We need an elastic stop for the hinge between the robot's two bodies. It sits on a fixed steel sleeve, 16 mm in diameter, whose axis is 60 mm from the hinge axis. A flange of 24 mm and a screw head of 17.5 mm enclose it, 8.2 mm apart. The other body's plate, 8 mm thick, swings round it with an arc slot 30.8 mm wide, and each rounded end of that slot strikes it. When one body falls from level, two stops share 16 J, and each may pass on about 4 kN; from the upper end of its travel it brings 21 J. The slot must not rub on it in between. Expect wet grit. Two go in each robot, so 20 a year.

Each stop must absorb 8 J in a ring only some 7 mm thick, so it has to be a tough elastomer rather than a soft rubber. I cut it from TPU tube; 20 pieces a year need no mould.

The bore is 15.5 mm, so the ring is stretched 0.5 mm over the sleeve and stays put without glue. The outside is 30 mm. Stretching adds nearly 0.3 mm, which leaves about 0.3 mm a side in the slot.

Its length of 8 mm meets the plate's full thickness and leaves 0.2 mm between flange and screw head, so the screw clamps the sleeve and not the ring.

At 4 kN a linear spring would take 8 J in 2 x 8 / 4000 = 4 mm. That is over half the wall, and a fall from the upper end brings a third more energy, so force and lasting set must be tested.

The part in FreeCAD (millimetres):

```python
"""Stop buffer. A hard polyurethane tyre, stretched over the stop's sleeve."""

import FreeCAD as App
import Part
from FreeCAD import Vector

STOP_D = 30
STOP_L = 8
STOP_SLEEVE_D = 16

STOP_BORE = STOP_SLEEVE_D - 0.5

buffer = Part.makeCylinder(STOP_D / 2, STOP_L)
buffer = buffer.cut(Part.makeCylinder(STOP_BORE / 2, STOP_L))

result = buffer
Part.show(result)
```
